This open case holds the gears that drive a robot vacuum's brush roller at 1,200 rpm with 0.07 N·m, 0.15 at peak; a flat lid 2 mm thick will close it, and holds the upper ends of the gears' pins in holes 1.1 deep. In mm from the motor's shaft, along the line to the roller: two steel pins, 2 across and 10 long, stand at 14.7 and 29.4 and carry wheels 22.4 in tip diameter, whose undersides run 2.3 and 5.8 above the mounting face; the roller's gear, 23.2 across, turns at 51 in a bush 13.2 across and 4 long, with a flange of 15 x 1. The gears reach 9.3 up. The motor has a 10 mm boss and two M2.5 holes 8 to each side. The case lies on a housing wall 2 mm thick, with a slot 16.3 wide for the bush's seat and holes for 2.2 mm screws at 35.0 along and 21.7 to one side, and at 36.5 and 20.0 to the other. 50,000 a year.

Gear centres have to stay true beside a warm motor, so I mould the case in nylon with 30% glass. It is open on one side, and everything inside comes off a plain core.

The outline is two 15 mm radii joined by straight sides, 81 x 30 mm and 10 deep. With 2 mm walls the largest gear keeps about 1.4 mm of room. Each pin is pressed into a pedestal that ends 0.1 mm under its wheel, so the pedestals set the gears' levels. Four bosses for the lid's screws stand near the walls, in the gaps between the wheels.

The bush needs 4 mm of seat but the floor has only 2. A collar 16.2 mm across adds the rest outside, where it drops into the housing's slot and also centres the case on the roller. A recess inside takes the flange.

Two ears, 1.5 mm thick, reach out to the housing's screws. The peak tooth force is only 0.15 / 0.0108 = 14 N.

CAD program (OpenSCAD, mm):

```openscad
/* Roller gearbox. */

$fn = 96;
eps = 0.01;

DRAFT = 1;
LEAST_DRAFT = 0.55;
FIRM = 0.08;
PIN_PRESS = 0.02;
// ST2.2 thread-forming screw
SMALL_PILOT = 1.7;
SMALL_CLEAR = 2.5;
SMALL_BOSS = 4.6;
MODULE = 0.6;
PINION = 13;
GEAR = 36;
STAGE = MODULE * (PINION + GEAR) / 2;
GEAR_PIN = 2;
PIN_FLOOR = 1;
STEP = 3.5;
CASE_WALL = 2;
GEAR_Z = 2.3;
BUSH_OD = 13.2;
BUSH_LONG = 4;
BUSH_FLANGE = [15, 1];
// 385 can motor: two M2.5, 16 apart
FACE_BOSS = 10;
FACE_SCREW = 2.5;
FACE_YS = [-8, 8];
ROLLER_Y = -5;
ROLLER_Z = 19.5;
DECK_SCREWS = [[0, 46], [-29.5, 16.5]];
ROLLER_TRAIN = 2 * STAGE + MODULE * GEAR;
ROLLER_LEAN = 47;
ROLLER_DEEP = 10;
ROLLER_PINS = [STAGE, 2 * STAGE];
ROLLER_SCREWS = [for (x = [22, 40], s = [-1, 1]) [x, s * 12]];

function polar(r, angle, about = [0, 0]) = about + r * [cos(angle), sin(angle)];

// A point of the deck's (y, z) plane, in the gearbox's own (x, y).
ROLLER_BOX = polar(ROLLER_TRAIN, 180 - ROLLER_LEAN, [ROLLER_Y, ROLLER_Z]);
function in_box(p) = [
    (p - ROLLER_BOX) * polar(1, -ROLLER_LEAN),
    (p - ROLLER_BOX) * polar(1, 90 - ROLLER_LEAN)
];

ROLLER_GEARS = [[ROLLER_PINS[0], GEAR_Z], [ROLLER_PINS[1], GEAR_Z + STEP]];
ROLLER_LUGS = [for (p = DECK_SCREWS) in_box(p)];

// A disc drawn from level `wide` to level `narrow`, where draft has made it smaller.
// It runs on past its wide end by `over`.
module prism(d, wide, narrow, draft = 0, over = eps) {
    long = abs(narrow - wide);
    translate([0, 0, wide])
        mirror([0, 0, narrow < wide ? 1 : 0])
            translate([0, 0, -over])
                cylinder(h = long + over,
                         r1 = d / 2 + over * tan(draft),
                         r2 = d / 2 - long * tan(draft));
}

module roller_plan(inset, wide, narrow, over = eps) {
    hull()
        for (x = [0, ROLLER_TRAIN])
            translate([x, 0, 0])
                prism(2 * (15 - inset), wide, narrow, LEAST_DRAFT, over);
}

// An open gearbox: walls, the bush's seat, a pedestal for each gear [x, level], and screw bosses.
module gear_case() {
    difference() {
        roller_plan(0, 0, ROLLER_DEEP, over = 0);
        roller_plan(CASE_WALL, ROLLER_DEEP, CASE_WALL);
    }
    translate([ROLLER_TRAIN, 0, 0])
        prism(BUSH_OD + 3, 0, -BUSH_LONG / 2);
    for (g = ROLLER_GEARS)
        translate([g[0], 0, 0])
            prism(4.8, CASE_WALL, g[1] - 0.1, DRAFT);
    for (p = ROLLER_SCREWS)
        translate(p)
            prism(SMALL_BOSS + 0.02 * (ROLLER_DEEP - CASE_WALL), CASE_WALL, ROLLER_DEEP, LEAST_DRAFT);
}

module case_holes() {
    translate([ROLLER_TRAIN, 0, 0]) {
        prism(BUSH_OD - FIRM, -BUSH_LONG / 2, CASE_WALL);
        prism(BUSH_FLANGE[0] + 0.2, CASE_WALL, CASE_WALL - BUSH_FLANGE[1]);
    }
    for (g = ROLLER_GEARS)
        translate([g[0], 0, 0])
            prism(GEAR_PIN - PIN_PRESS, g[1], PIN_FLOOR);
    // Screw bosses, cored from their tops down to the wall they stand on.
    for (p = ROLLER_SCREWS)
        translate(p)
            prism(SMALL_PILOT + 0.06, ROLLER_DEEP, CASE_WALL, LEAST_DRAFT);
}

module motor_holes() {
    prism(FACE_BOSS + 0.1, 0, CASE_WALL + eps);
    for (y = FACE_YS)
        translate([0, y, 0])
            prism(FACE_SCREW + 0.2, 0, CASE_WALL + eps);
}

module roller_lugs() {
    linear_extrude(1.5)
        for (p = ROLLER_LUGS)
            difference() {
                hull() {
                    translate(p) circle(3);
                    translate([p[0], sign(p[1]) * 12]) circle(4);
                }
                translate(p) circle(d = SMALL_CLEAR);
            }
}

difference() {
    union() {
        gear_case();
        roller_lugs();
    }
    case_holes();
    motor_holes();
}
```
